- Removable left side of a robot finger's first link. It closes the link after the joints at both ends have been laid in, and carries one bearing of each.
- Datum: knuckle axis, on the link's left face; z along the finger, y toward its back.
- Bearings: flanged bushes, 5.5 mm outside and 2 mm long, flanges inward, at z = 0 and z = 40.
- Link: two cross bars end on this face, at z = 5.8 to 11 and 29 to 34.2. At mid-bar, z = 8.4 and 31.6, each has an M2 thread at y = 2.2 and a 2 mm dowel, 2 mm proud, at y = 5.9.
- The upper bar's front, at y = -4.5, has a notch over the bar's full height, 4.7 mm long from this face and 1.5 mm deep. An M2 thread in it, 2.5 mm in and at z = 31.6, takes a soft pad's screw.
- Each bearing takes up to 70 N across its axis.
- Needed: 10 a year.

Bearing position matters most here, since each bush shares a shaft with one in the other side of the link. I make the cheek a 2 mm plate of 6061-T6 and mill both bush seats and both dowel holes from the inside in one setting. The dowels locate it, and two countersunk M2 screws only clamp.

Two millimetres matches the bush length. The rounded ends leave 1.75 mm of metal round each seat, so 70 N on two walls is 70 / (2 x 1.75 x 2) = 10 MPa. From one bar to the other the plate is wider toward the back, to cover the dowels.

A key 4.6 mm long and 1.4 mm thick stands on the inside and fills the bar's notch with 0.1 mm to spare. It is part of the plate, so the cheek starts from thicker stock. A 2.2 mm hole through the key lets the pad's screw reach its thread.

CAD program (FreeCAD, mm):

```python
"""Index cheek. The origin is on the knuckle axis, 9 mm inside the link: the link's left face is at x = -9, and x points into the link."""

import math
import FreeCAD as App
import Part
from FreeCAD import Vector

SERVO_MID = 5.75                        # output axis to the middle of the case
EAR_PITCH = 28.5
EAR_FAR = EAR_PITCH / 2 + SERVO_MID
SEAT_GAP = 0.15                         # round a servo case
PAIR_LENGTH = 2 * EAR_FAR               # between the link's two joint axes: two servos end to end, inner ears stacked
GEAR_STANDOFF = 8                       # servo case top to the cross shaft
CHEEK_L = 9
CHEEK_T = 2
CHEEK_END = 4.5
BUSH_SEAT = 5.5
LEAD_IN = 0.3
WEB_BACK = GEAR_STANDOFF - SEAT_GAP     # a servo sits on its ears alone
BAY = 5.8
BAR_W = 5.2
KEY_L, KEY_T, KEY_PLAY = 4.6, 1.5, 0.1  # key of the cheek plate, let into the upper bar
PLATE_SCREW_Y = 2.2
PLATE_DOWEL_Y = 5.9
UPPER_PAD_HOLES = (-6.5, -2.4)
DOWEL_CLOSE = 2.02                      # close dowel holes, as the plate carries one bush of each pair
CLEAR_M2 = 2.2
X = Vector(1, 0, 0)
Y = Vector(0, 1, 0)


def profile(x, corners):
    """Closed outline at x, through (y, z, corner radius)."""
    points, runs = [Vector(x, c[0], c[1]) for c in corners], []
    for k, p in enumerate(points):
        a = (points[k - 1] - p).normalize()
        b = (points[(k + 1) % len(points)] - p).normalize()
        half, r = a.getAngle(b) / 2, corners[k][2]
        middle = (a + b).normalize()
        runs.append((p + a * (r / math.tan(half)), p + middle * (r / math.sin(half) - r), p + b * (r / math.tan(half))))
    edges = []
    for run, following in zip(runs, runs[1:] + runs[:1]):
        edges.append(Part.Arc(*run).toShape())
        edges.append(Part.LineSegment(run[-1], following[0]).toShape())
    return Part.Face(Part.Wire(edges))


SINK_D = 4.5


def cut_holes(shape, holes):
    """Cut holes given as (diameter, mouth, direction, depth, lead)."""
    for d, at, way, depth, lead in holes:
        shape = shape.cut(Part.makeCylinder(d / 2, depth, at, way))
        if lead:
            shape = shape.cut(Part.makeCone(d / 2 + lead, d / 2, lead, at, way))
    return shape


def bar_middle(length):
    return length - BAY - BAR_W / 2


def plate_bars(length):
    return BAY + BAR_W / 2, bar_middle(length)


def plate_screws(length):
    return [Vector(-CHEEK_L - CHEEK_T, PLATE_SCREW_Y, z) for z in plate_bars(length)]


def plate_holes(length, axes):
    return [*((BUSH_SEAT, Vector(-CHEEK_L, 0, z), -X, CHEEK_T, LEAD_IN) for z in axes),
            *((DOWEL_CLOSE, Vector(-CHEEK_L, PLATE_DOWEL_Y, z), -X, CHEEK_T, LEAD_IN) for z in plate_bars(length)),
            *((CLEAR_M2, at, X, CHEEK_T, (SINK_D - CLEAR_M2) / 2) for at in plate_screws(length)),
            (CLEAR_M2, Vector(UPPER_PAD_HOLES[0], -CHEEK_END, bar_middle(length)), Y, KEY_T, 0)]


length = PAIR_LENGTH
foot = [(-CHEEK_END, -CHEEK_END, CHEEK_END - 0.1), (CHEEK_END, -CHEEK_END, CHEEK_END - 0.1), (CHEEK_END, 2, 3), (WEB_BACK, BAY, 2)]
holes = plate_holes(length, (0, length))

outline = profile(-CHEEK_L - CHEEK_T, [*foot, (WEB_BACK, length - BAY, 2), (CHEEK_END, length - 2, 3), (CHEEK_END, length + CHEEK_END, CHEEK_END - 0.1), (-CHEEK_END, length + CHEEK_END, CHEEK_END - 0.1)])
plate = outline.extrude(X * CHEEK_T)
key = Part.makeBox(KEY_L, KEY_T - KEY_PLAY, BAR_W, Vector(-CHEEK_L, -CHEEK_END, length - BAY - BAR_W))
plate = plate.fuse(key).removeSplitter()

result = cut_holes(plate, holes)
Part.show(result)
```
